The robot's top shelf is what guests see and lean on. It lies on a welded aluminium frame whose top is level, 946 mm above the floor. Distances ahead are from the mast's middle; sideways, from the robot's middle.

- Four 25 mm square posts end at that level, centred ±212.5 aside, 192.5 and 347.5 ahead.
- A 20 mm front rail, centred 346 ahead, joins the front posts.
- Two bearers, 25 wide, at ±38.5, run back to the mast.
- The frame has Ø5.5 holes for M4 fixings at ±175, 346 ahead, and at ±38.5, 230 ahead. Nuts go on from below.
- The chest's face is 91 ahead.

Use the depth up to the chest, but don't touch it. The top stays free of screw heads, and the front rail and the bearers should be hidden from guests who stand in front or at the sides; the posts may show. It carries 40 kg over any quarter, and 100 N on a back corner. It is wiped daily. 12 a year.

One sheet of 5052, 2 mm, laser-cut and bent, gives a wipeable top. It is 450 wide and runs from 360 to 100 ahead, 9 short of the chest. Clinched M4 studs in Ø4 holes keep the top free of heads.

Aprons 25 deep turn down in front and at the sides. They end beside the posts, and flat 25 mm corners cover the post tops, so no corner needs welding.

Behind the posts the sheet overhangs by 80. A lip turned up 20 along the back stiffens it and keeps things off the chest. With 100 N on a corner, 174 from the bearer, the lip alone would see 100 x 174 / 161 = 108 MPa; the sheet yields at about 190. For 40 kg on a back quarter I estimate about 90 MPa, to be confirmed by a load test.

CAD program (build123d, mm):

```python
"""Upper tier. Ahead is -y, from the mast's middle; z = 0 is the sheet's underside, on the frame's top 946 above the floor."""

import math
from build123d import *

SIDES = (1, -1)  # left, right
STUD_HOLE = 4
TRAY_W = 450
TRAY_FRONT, TRAY_BACK, UPPER_TIER_BACK = -360, -180, -100  # front of posts and sheet, back of the posts, back of the sheet
TIER_T = 2
APRON = 25
BACK_LIP = 20
TRAY_POST = 25
RAIL_YS = (TRAY_FRONT + 14, TRAY_BACK - 15)
BEARER_X = 38.5
TIER_STUD_X = 175


def sin(degrees):
    return math.sin(math.radians(degrees))


def cos(degrees):
    return math.cos(math.radians(degrees))


FLIP = Rot(180, 0, 0)


def lip(width, leg, t, angle=90, corner=3):
    """A flange of sheet that starts at x = 0 with its underside on z = 0 and bends up, at an inner radius of one thickness."""
    along = Axis((0, 0, 0), (cos(angle), 0, sin(angle)))
    with BuildPart() as flange:
        with BuildSketch(Plane.YZ) as edge:
            Rectangle(width, t, align=(Align.CENTER, Align.MIN))
        hinge = Axis((0, 0, 2 * t), (0, -1, 0))
        revolve(axis=hinge, revolution_arc=angle)
        extrude(edge.sketch.rotate(hinge, angle), amount=leg, dir=along.direction)
        fillet(flange.edges().group_by(along)[-1].sort_by(SortBy.LENGTH)[:2], corner)
    return flange.part


TRAY_DEPTH, TRAY_Y = TRAY_BACK - TRAY_FRONT, (TRAY_BACK + TRAY_FRONT) / 2
RAIL_L = TRAY_W - 2 * TRAY_POST
FRONT_STUDS = [(side * TIER_STUD_X, RAIL_YS[0]) for side in SIDES]
BEARER_STUDS = [(side * BEARER_X, RAIL_YS[1] - 35) for side in SIDES]
width = TRAY_W
back = UPPER_TIER_BACK
studs = FRONT_STUDS + BEARER_STUDS

t, between, beside = TIER_T, RAIL_L - 1, TRAY_DEPTH - 2 * TRAY_POST - 3
corners = width > between
front = between - 2 * t if corners else width - 6 * t
aprons = lip(front, APRON - 2 * t, t), lip(beside, APRON - 2 * t, t), lip(width if corners else front, BACK_LIP - t, t, corner=8)
with BuildPart() as shelf:
    with BuildSketch():
        with Locations((0, (TRAY_FRONT + back) / 2)):
            Rectangle(width - 4 * t, back - TRAY_FRONT - 4 * t)
        if corners:
            with Locations(*[(side * (width - TRAY_POST) / 2, TRAY_FRONT + TRAY_POST / 2) for side in SIDES]):
                RectangleRounded(TRAY_POST, TRAY_POST, 2)
            with Locations((0, back - 2 * t)):
                Rectangle(width, back - TRAY_BACK + TRAY_POST - 2 * t - 0.5, align=(Align.CENTER, Align.MAX))
    extrude(amount=t)
    add(Pos(0, TRAY_FRONT + 2 * t, t) * Rot(0, 0, -90) * FLIP * aprons[0])
    add([Pos(side * (width / 2 - 2 * t), TRAY_Y, t) * Rot(0, 0, 90 - 90 * side) * FLIP * aprons[1] for side in SIDES])
    add(Pos(0, back - 2 * t, 0) * Rot(0, 0, 90) * aprons[2])
    with Locations(*studs):
        Cylinder(STUD_HOLE / 2, 3 * t, mode=Mode.SUBTRACT)

result = shelf.part
```
